Please design the part that holds a punch barrel over its base. Take the punch axis as X = 0 and the base's top face as Z = 0.

The barrel is 45 mm in diameter. Its full diameter runs from Z 54.5 to Z 147, and it has to be welded on. Pressing a rivet out drives barrel and base apart with 5 kN along the axis. At the back, the part meets an upright 80 mm from the axis, whose face is 14 degrees off square. A top plate lies over both at Z 126. At base level, keep the first 35 mm behind the axis free for an anvil and fingers.

The tool is hand-carried, so weight counts. Yearly need: 3,000.

This is the back of an open frame, so bending governs. The foot starts 44 mm behind the axis, which clears the anvil and leaves 35.8 mm of width to the upright. That section's middle is 61.9 mm from the load. In 8 mm plate, bending gives 181 MPa and direct pull 17 MPa, together about 199 MPa. S235 would have a margin of only 1.2, so I choose S355.

From the foot the front edge slopes forward to the barrel's side at Z 60, then runs straight up to Z 126. That gives 66 mm of edge to weld to the barrel, all of it on the full diameter.

The rear edge is cut square. One corner touches the slanted upright and the other stands about 2 mm off, which the weld fills. A flat outline with no holes is a plain laser cut.

CAD program (OpenSCAD, mm):

```openscad
// Web, drawn lying flat: X = 0 is the punch axis, Y is the brief's Z (height over the base), and Z is the plate's thickness.

$fn = 96;

PUNCH_X = 53;
BREAKER_SKEW = 13;
SPINNER_SKEW = 27;
SPINNER_AT = [-32, 12.5];
PLATE_H = 126;  // web and upright
WEB_T = 8;
WEB_FOOT = 44;
WEB_KNEE = 60;
UPRIGHT_T = 6;
BARREL_D = 45;
BETWEEN = SPINNER_SKEW - BREAKER_SKEW;
PUNCH_OFF = (PUNCH_X - SPINNER_AT[0]) * cos(SPINNER_SKEW) + SPINNER_AT[1] * sin(SPINNER_SKEW);
WEB_L = (PUNCH_OFF - UPRIGHT_T / 2) / cos(BETWEEN) - WEB_T / 2 * tan(BETWEEN);  // from the punch to the upright

module web() {
    linear_extrude(height = WEB_T)
        polygon([
            [-WEB_L, 0],
            [-WEB_FOOT, 0],
            [-BARREL_D / 2, WEB_KNEE],
            [-BARREL_D / 2, PLATE_H],
            [-WEB_L, PLATE_H],
        ]);
}

web();
```
